- Fixes an arm's drive housing to a wooden table top, 18 mm thick, flush with the table's edge.
- Datum: table surface, on the arm's centre line, 27.5 mm behind the edge.
- The housing is 33.4 mm wide and 60 mm long, starts at the edge, and must stand 5 mm above the table. It has four M3 threads underneath, 30 × 21 mm apart about the datum.
- Its gears reach 33.7 mm to each side, above the plate.
- A second housing, at the same height, comes in from beyond the edge and must be stopped. Gears stick out 4 mm ahead of the fixed housing and 3 mm behind the moving one, and must not touch. It pushes with up to 43 N; its floor is at least 3.4 mm thick.
- The arm tips the housing forward with 1.8 N m.
- Five needed a year.

The tipping moment goes through this plate into wood, so the screws should be far back and easy to reach. Two wings, 8 mm thick, carry four table screws 75 mm apart across the arm, outside the gears, where a screwdriver gets down. Tipping about the edge, each rear screw pulls with about 20 N.

Between the wings lies a 5 mm sole, 54 mm long. The wings rise 3 mm above it and locate the housing with 0.25 mm of play on each side. Four countersunk screws come up from below, so the housing is fitted before the plate goes on the table.

In front a buffer, 12 mm wide, stops the second housing 8 mm away. The gears need 7 mm, which leaves 1 mm. At 7.5 mm high it overlaps that housing's floor by 2.5 mm.

ABS is printed flat and solid, as eight screw heads or seats bear on it.

The model, in FreeCAD:

```python
"""Base plate. A sole under the housing, between two thick wings; its front is at the table's edge."""

import FreeCAD as App
import Part
from FreeCAD import Vector

LEAD_IN = 0.4
MODULE = 0.8
RACK_SPACING = 21  # between the pitch lines
TEETH = 28
GEAR_R = MODULE * TEETH / 2
GEAR_Y = RACK_SPACING / 2 + GEAR_R
MOTOR_T = 10
UNIT_W = 2 * GEAR_Y - MOTOR_T
BASE_T = 5  # under the housing
WING_T = 8  # beside it
BASE_L = 33
BASE_W = 83
BASE_X = 27.5
SOLE_L = 54
BASE_PLAY = 0.25
BUFFER = (8, 12, 7.5)  # stops the travelling unit before the two units' gears meet
TABLE_SCREWS = (24, 75)
FOOT_SPACING = (30, 21)
M3_CLEAR = 3.4
M3_SINK = 6.8
SIDES = (1, -1)  # right and left, looking toward the tip


def grid(spacing):
    return [Vector(i * spacing[0] / 2, j * spacing[1] / 2, 0) for i in SIDES for j in SIDES]


channel = UNIT_W + 2 * BASE_PLAY
wing_w = (BASE_W - channel) / 2

wings = []
for y in (channel / 2, -BASE_W / 2):
    wing = Part.makeBox(BASE_L, wing_w, WING_T, Vector(-BASE_L / 2, y, 0))
    # the top edges along X
    edges = [e for e in wing.Edges
             if abs(e.CenterOfMass.z - WING_T) < 0.01 and abs(e.CenterOfMass.x) < 0.01]
    wings.append(wing.makeChamfer(2 * LEAD_IN, edges))

sole = Part.makeBox(SOLE_L, channel, BASE_T, Vector(-BASE_X, -channel / 2, 0))
corner = Vector(-BASE_X - BUFFER[0], -BUFFER[1] / 2, 0)
buffer_foot = Part.makeBox(BUFFER[0], BUFFER[1], BASE_T, corner)
buffer = Part.makeBox(BUFFER[0] - BASE_PLAY, BUFFER[1], BUFFER[2], corner)
plate = sole.multiFuse(wings + [buffer_foot, buffer]).removeSplitter()

holes = []
for at in grid(TABLE_SCREWS):
    holes.append(Part.makeCylinder(M3_CLEAR / 2, WING_T, at))
for at in grid(FOOT_SPACING):
    holes.append(Part.makeCylinder(M3_CLEAR / 2, BASE_T, at))
    # 90 degree countersink, from below
    holes.append(Part.makeCone(M3_SINK / 2, M3_CLEAR / 2, (M3_SINK - M3_CLEAR) / 2, at))

result = plate.cut(holes).removeSplitter()
Part.show(result)
```
